Three of these uprights form the cage round a submerged motor and carry the whole 47 kg unit from its lifting eyes. That makes 120 a year.

Heights count from the top of the foot plate. The foot plate is held by an M8 countersunk screw from below, which enters 15 mm. A 6 mm mount ring with a 16.2 mm hole has its top at 350 mm; it is welded on later, and until then the upright must hang in it at the right height by itself. A 6 mm top ring with a 12.2 mm hole has its underside at 951 mm. Over it goes an M8 eye bolt with 13 mm of thread, which must clamp that ring.

The chain on the eye pulls upward and outward, 18 degrees off vertical. Fresh or brackish water. Two aluminium anodes on the mount ring protect the cage; they are changed every year, and every half year in brackish water.

Bright 304 bar of 16 mm needs little more than work on its ends: each rod is turned and tapped M8, 18 mm deep, at both of them. The same steel as the rings' welds well, and it stands the water as long as the anodes are kept up; without them brackish water would pit it.

At the top a 12 mm neck locates the top ring. The neck is 5.7 mm long in a 6 mm ring, so the eye bolt's collar bears on the ring and clamps it against the shoulder at 951 mm.

A 4 mm cross hole lies 352 mm above the foot. A spring pin in it rests on the mount ring's top face at 350 mm, so the rod hangs at its height while it is welded.

A third of the weight is 154 N; the chain's lean adds 50 N outward, 24 mm above the neck's root. The tapped neck sees about 11 MPa. The foot's edge has a 1 mm chamfer to lead it through the ring.

The model, in CadQuery:

```python
"""Cage rod."""

from math import radians, tan
import cadquery as cq

THREAD = {4: (0.7, 3.3, 4.5), 5: (0.8, 4.2, 5.5), 6: (1, 5, 6.6), 8: (1.25, 6.8, 9), 10: (1.5, 8.5, 11), 12: (1.75, 10.2, 13.5)}
TIP_ROOM = 3  # pitches of drilled hole under a thread
EDGE = 0.5  # broken edge of turned pieces
LEAD_IN = 1  # chamfer of bores and spigots
FOOT_T = 10
ROD_D = 16
ROD_L = 951
ROD_TAP = 18
ROD_NECK_D = 12
ROD_NECK_L = 5.7
ROD_PIN_D = 4
ROD_M = 8  # DIN 580 M8
MOUNT_Z = 360  # top of the mount ring above the underside of the foot plate, which is FOOT_T thick
ROD_PIN_Z = MOUNT_Z + ROD_PIN_D / 2 - FOOT_T


def turned(points):
    """A solid turned about the Z axis, from the (radius, z) corners of its half section."""
    return cq.Workplane("XZ").polyline(points).close().revolve(360, (0, 0), (0, 1))


def drilled_depth(size, depth):
    return depth + TIP_ROOM * THREAD[size][0]


def tapped(size, depth):
    """The room of a blind tapped hole that goes down from the origin."""
    core, floor = THREAD[size][1] / 2, drilled_depth(size, depth)
    return turned([(0, 0), (size / 2, 0), (size / 2, -depth), (core, -depth), (core, -floor), (0, -floor - core * tan(radians(20)))])


r, neck, top = ROD_D / 2, ROD_NECK_D / 2, ROD_L + ROD_NECK_L
hole = tapped(ROD_M, ROD_TAP)
pin_hole = cq.Workplane("YZ", origin=(0, 0, ROD_PIN_Z)).circle(ROD_PIN_D / 2).extrude(ROD_D, both=True)

result = (
    turned([(0, 0), (r - LEAD_IN, 0), (r, LEAD_IN), (r, ROD_L), (neck, ROD_L), (neck, top - EDGE), (neck - EDGE, top), (0, top)])
    .cut(hole.translate((0, 0, top)))
    .cut(hole.rotate((0, 0, 0), (1, 0, 0), 180))
    .cut(pin_hole)
)
```
